The operator's pendant has a long lead, and when it isn't in use it should hang coiled on the side of the machine. Design one hook. Four of them sit on a flat, painted steel wall at the corners of a rectangle 330 mm wide and 560 mm high, the upper two opening upward and the lower two downward.

The lead is 14 mm thick and makes eight turns, in two layers of four at 16 mm pitch. The innermost turn is centred 24 mm off the wall. People will tug at it and hang things on it, so allow 500 N at the outer end. We need 40 a year.

Four turns at 16 mm pitch, the first 24 mm off the wall, reach out to 79 mm. A hook with 100 mm of outside reach and a 9.5 mm thick upright leaves 90 mm inside, enough for the row with 11 mm to spare. The upright is also 100 mm high, so the second layer can't roll over it.

It is a strip 32 mm wide, laser-cut from mild steel and folded once, then welded to the wall by its end. The inside radius of 14 mm suits the plate's thickness and gives the lead a round corner to lie in.

A 500 N pull at 95 mm bends the root by 48 N m. Over 484 mm³ that is 98 MPa, well inside S235.

The model, in CadQuery:

```python
"""Cable hook."""

import cadquery as cq

T10 = 9.53
HOOK_L = 100
HOOK_W = 32
BEND_R = 14 + T10


def make_cable_hook():
    return (
        cq.Workplane("XY")
        .moveTo(0, 0)
        .lineTo(HOOK_L - BEND_R, 0)
        .tangentArcPoint((HOOK_L, BEND_R), relative=False)
        .lineTo(HOOK_L, HOOK_L)
        .lineTo(HOOK_L - T10, HOOK_L)
        .lineTo(HOOK_L - T10, BEND_R)
        .tangentArcPoint((HOOK_L - BEND_R, T10), relative=False)
        .lineTo(0, T10)
        .close()
        .extrude(HOOK_W / 2, both=True)
    )


result = make_cable_hook()
```
